The tug's rear axle rocks on a lengthwise pin, and this piece holds the pin's front end between the two chassis rails. Datum: the pin's axis, on the middle of the chassis.

- Pin: 40 mm. Its end cap goes on the front face with two M8 screws 64 apart, level with the axis.
- Rails: inner faces 210 to each side, from 148 to 228 above the axis.
- A motor 190 in diameter is lowered between the rails and slid backward past this piece. Its axis ends up 218 above the pin.
- The lift actuator's seat rests on the top edge, from 178 to 210 on the left.
- The belly pan begins 56 ahead of the rear face.

Half of a 9.4 kN axle load comes down here, doubled by jolts. The driven wheels push forward with up to 4.25 kN, at the ground, 425 below the pin. The pin's rear seat is 254 behind this one, middle to middle. Outdoors, wet. 100 a year.

The forward push decides the thickness, because it bends the plate out of its plane. At the rails' underside, 148 mm above the pin, two legs of at least 105 mm carry 4,250 × 148 = 629 N m. In 16 mm plate that is about 70 MPa, well inside S355. The same push, 425 mm below the pin, also tips the axle's front end up against this seat, with 4,250 × 425 / 254 = 7.1 kN. The vertical load is still mild: 9.4 + 7.1 = 16.5 kN on 40 × 16 mm of seat gives 26 MPa.

One flat laser-cut plate, welded between the rails, does the job. A slot 210 wide and open at the top lets the motor down with 10 mm at each side and beneath. Its lower corners have a 60 mm radius, so that the legs run smoothly into the web. Below the slot the plate tapers toward the pin and leaves 30 mm of metal under the hole.

The pin's seat is reamed on the welded frame, in line with the rear one, since welding would pull a finished bore out of line.

CAD program (build123d, mm):

```python
"""Hanger. The origin is 313 above the pin's axis, on the rear face; x points left, y up and z forward."""

import math
from build123d import *

REAR_AXLE = (1782, -313)
PIN_D = 40
PIN_CAP_PCD = 64
RAIL_X = 240
RAIL_W = 60
RAIL_H = 80
RAIL_LOW = -165
HANGER_T = 16
PTO_W = -95


def polar(r, degrees, about=(0, 0)):
    return about[0] + r * math.cos(math.radians(degrees)), about[1] + r * math.sin(math.radians(degrees))


def ring(pcd, count, first=0):
    return [polar(pcd / 2, first + k * 360 / count) for k in range(count)]


def both(*points):
    """The points, and their mirror images across x = 0 in the opposite order: a symmetric outline."""
    return [*points, *[(-p[0], *p[1:]) for p in reversed(points)]]


def outline(corners, mode=Mode.ADD):
    """A polygon in the open sketch; a corner (x, y, r) is rounded."""
    face = Face(Wire.make_polygon([c[:2] for c in corners]))
    for x, y, r in (c for c in corners if len(c) == 3):
        face = face.fillet_2d(r, [face.vertices().sort_by_distance((x, y, 0))[0]])
    add(face, mode=mode)


def holes(points, d):
    with Locations(*points):
        Circle(d / 2, mode=Mode.SUBTRACT)


RAIL_TOP = RAIL_LOW + RAIL_H
RAIL_IN = RAIL_X - RAIL_W / 2
PIN_CAP_SCREWS = ring(PIN_CAP_PCD, 2)


def shifted(points, by):
    return [(x + by[0], y + by[1]) for x, y in points]


with BuildPart() as part:
    with BuildSketch():
        outline(both((55, REAR_AXLE[1] - 50, 30), (RAIL_IN, RAIL_LOW - 40), (RAIL_IN, RAIL_TOP), (105, RAIL_TOP), (105, PTO_W - 105, 60)))
        holes([(0, REAR_AXLE[1])], PIN_D)
        holes(shifted(PIN_CAP_SCREWS, (0, REAR_AXLE[1])), 8)
    extrude(amount=HANGER_T)

result = part.part
```
